The main switch of a machine sits in a cabinet door that people brush past. It needs a sunk seat, so that nobody knocks the handle.

- The door is 1.5 mm steel sheet with a square opening of 140 x 140 mm. Datum: the door's front face and the middle of the opening.
- The seat is fixed to the back of the door, round the opening.
- The switch mounts in a standard 22 mm device hole on the middle. Its handle reaches up to 30 mm from the middle and stands 26 mm off the seat.
- Nothing may stand out past the door's front, and fingers must get round the handle.
- A hand may push on the switch with 100 N.
- Live switchgear stands behind the door. The machine winds copper wire of up to 0.65 mm, and no wire ends may get in through the seat.
- Workshop, indoors; 40 a year.

This is a shallow box, so I fold it from the same 1.5 mm DC01 as the door and weld it on before painting. No tool has to be paid for.

Inside it measures 140 x 140 mm, so its walls continue the edges of the opening. Round the handle that leaves at least 40 mm for fingers. The rims butt on the back of the door and put the floor 30 mm behind the front face, so the 26 mm handle ends 4 mm inside.

The floor carries the push as a plate held at its folded edges. For 100 N in the middle I get 0.2 to 0.4 mm of bending, depending on how stiffly the folds hold it, so 1.5 mm is enough. The hole is 22.3 mm, cut with the outline.

Folding alone doesn't keep wire ends out: it leaves the four corners open by 2.1 mm, from the floor to the rims, and the wire is 0.65 mm at most. So I have the corners welded shut over their whole length, before the seat goes on the door. The gap is wider than the sheet is thick, so this takes filler wire, and a copper bar held behind the seam.

CAD program (build123d, mm):

```python
"""Switch recess. Origin on the front of its floor, in the middle of the hole; the door's front face is at y = -30, and z is up."""

import math
from build123d import *

UP = (0, 0, 1)
RIGHT = (1, 0, 0)
BACK = (0, 1, 0)
ADD, CUT = Mode.ADD, Mode.SUBTRACT
SHEET = 1.5
RECESS_W = 140
RECESS_D = 30
SWITCH_RECESS_H = 140
DEVICE_HOLE = 22.3
PLANES, WAYS, ORIGIN = {"x": Plane.YZ, "y": Plane.XZ, "z": Plane.XY}, {"x": RIGHT, "y": BACK, "z": UP}, [(0, 0)]
THROUGH = 4000


def span(size):
    return (min(size), max(size)) if isinstance(size, tuple) else (-size / 2, size / 2)


def first_plane(axis, ends):
    return PLANES[axis].offset(span(ends)[0] * (-1 if axis == "y" else 1))


def pull(sketch, axis, ends, mode):
    extrude(sketch.sketch, span(ends)[1] - span(ends)[0], dir=WAYS[axis], mode=mode)


def rounds(axis, ends, d, at=ORIGIN, mode=ADD):
    with BuildSketch(first_plane(axis, ends)) as s:
        with Locations(*at):
            Circle(d / 2)
    pull(s, axis, ends, mode)


def bore(axis, d, ends=THROUGH, at=ORIGIN):
    rounds(axis, ends, d, at, CUT)


def folded(axis, ends, path, t=SHEET):
    """Sheet bent at right angles, inside radius t; path is its outside."""
    points = [Vector(*p) for p in path]
    runs = [(b - a).normalized() for a, b in zip(points, points[1:])]
    inward = [Vector(-r.Y, r.X) * math.copysign(t, runs[0].cross(runs[1]).Z) for r in runs]
    inner = [p + n for p, n in zip(points, [inward[0], *[a + b for a, b in zip(inward, inward[1:])], inward[-1]])]
    with BuildSketch(first_plane(axis, ends)) as s:
        with BuildLine():
            FilletPolyline(*points, radius=2 * t)
            FilletPolyline(*inner, radius=t)
            Line(points[0], inner[0])
            Line(points[-1], inner[-1])
        make_face()
    pull(s, axis, ends, ADD)


def pan(x, z, face, rim):
    """A sheet at y = face whose four edges are folded to y = rim."""
    (x0, x1), (z0, z1), bend = span(x), span(z), 2 * SHEET
    folded("z", (z0 + bend, z1 - bend), [(x0, rim), (x0, face), (x1, face), (x1, rim)])
    folded("x", (x0 + bend, x1 - bend), [(rim, z0), (face, z0), (face, z1), (rim, z1)])


with BuildPart() as p:
    pan(RECESS_W + 2 * SHEET, SWITCH_RECESS_H + 2 * SHEET, SHEET, SHEET - RECESS_D)  # its corners are welded shut from floor to rims; the seams are left out
    bore("y", DEVICE_HOLE)  # 22 hole

result = p.part
```
